- It links two stages of a miniature planetary gearbox: it is driven by the three planets of one stage and turns the sun gear of the next.
- The planets run on hardened pins, 2 mm in diameter and 4 mm long, at 6 mm radius and 120 degrees apart. Each pin has 1.5 mm of its length left for this part.
- The sun has 12 teeth of module 0.4 and measures 5.6 mm over its tips. Its teeth run on through this part, and it must turn with it without play.
- Between the two stages there is 1.7 mm of axial room, inside gear teeth whose tips stand on 18.6 mm.
- Torque: about 0.3 N m at full load.
- Light grease. Build 1,500 a year.

With 1.7 mm between the stages, this can only be a flat disc. I make it 1.5 mm thick, which leaves 0.1 mm on each side. There is no room for a key or a hub, so the sun's own teeth serve as the spline. The disc is turned from 42CrMo4 and broached with the matching profile, 0.04 mm tight on each tooth. The sun is pressed in and has no play.

At 0.3 N m each pin pushes with only 0.3 / (3 × 0.006) = 17 N, so the holes' grip matters more than their strength. They are 1.98 mm for 2 mm pins, with a 0.2 mm lead-in on the side where the pins enter.

An outside diameter of 17 mm leaves 1.5 mm of metal beyond the holes and clears the surrounding teeth by 0.8 mm all round.

The part in OpenSCAD (millimetres):

```openscad
// Shift carrier.

$fn = 192;

PRESS = 0.02;
PIN_LEAD_IN = 0.2;

MODULE = 0.4;
SUN_Z = 12;
PLANET_Z = 18;
BACKLASH = 0.04;
PRESSURE = 20;
ORBIT = MODULE * (SUN_Z + PLANET_Z) / 2;
PLANET_ANGLES = [0, 120, 240];
DISC_T = 1.5;
PIN_D = 2;
CARRIER_D = 17;

ARC_STEPS = 8;
eps = 0.01;

function polar(radius, angle) = radius * [cos(angle), sin(angle)];

// Points of the arc from p through q to r, less than half a turn.
function arc(p, q, r) =
    let (
        b = q - p,
        c = r - p,
        u = [c.y * (b * b) - b.y * (c * c), b.x * (c * c) - c.x * (b * b)] / (2 * cross(b, c)),
        v = -u,
        w = c - u,
        start = atan2(v.y, v.x),
        sweep = atan2(cross(v, w), v * w)
    )
    [for (i = [0 : ARC_STEPS]) p + u + polar(norm(u), start + sweep * i / ARC_STEPS)];

// Half the angle of an involute tooth at that radius.
function flank(teeth, backlash, radius) =
    let (
        pitch = MODULE * teeth / 2,
        roll = acos(min(pitch * cos(PRESSURE) / radius, 1)),
        half = (MODULE * PI / 2 - backlash) / 2 / pitch
    )
    (half + tan(PRESSURE) - tan(roll)) * 180 / PI - PRESSURE + roll;

// A spur gear's outline, with a tooth on x and its root below the base circle.
module gear(teeth, backlash = BACKLASH, above = 1, below = 1.25) {
    tip = MODULE * (teeth / 2 + above);
    root = MODULE * (teeth / 2 - below);
    foot = MODULE * teeth / 2 * cos(PRESSURE);
    radii = [foot, foot + (tip - foot) * 0.4, tip];
    half = [for (r = radii) flank(teeth, backlash, r)];
    step = 360 / teeth;

    polygon([
        for (k = [0 : teeth - 1])
            let (
                a = k * step,
                rise = [for (i = [0 : 2]) polar(radii[i], a - half[i])],
                fall = [for (i = [2 : -1 : 0]) polar(radii[i], a + half[i])]
            )
            each concat(
                arc(rise[0], rise[1], rise[2]),
                [for (i = [1 : ARC_STEPS - 1]) polar(tip, a - half[2] + 2 * half[2] * i / ARC_STEPS)],
                arc(fall[0], fall[1], fall[2]),
                [for (i = [0 : ARC_STEPS])
                    polar(root, a + half[0] + (step - 2 * half[0]) * i / ARC_STEPS)]
            )
    ]);
}

// A spline that is tight over a sun's tips, and so much on each tooth.
module sun_seat(tight = 2 * PRESS) {
    gear(SUN_Z, BACKLASH + tight, 0.96, 0.85);
}

// A through hole with a lead-in at the bottom.
module seat(d, depth, lead_in) {
    translate([0, 0, -eps])
        cylinder(d = d, h = depth + 2 * eps);
    translate([0, 0, -eps])
        cylinder(r1 = d / 2 + lead_in + eps, r2 = d / 2, h = lead_in + eps);
}

difference() {
    cylinder(d = CARRIER_D, h = DISC_T);

    translate([0, 0, -eps])
        linear_extrude(DISC_T + 2 * eps)
            sun_seat();

    for (a = PLANET_ANGLES)
        translate(polar(ORBIT, a))
            seat(PIN_D - PRESS, DISC_T, PIN_LEAD_IN);
}
```
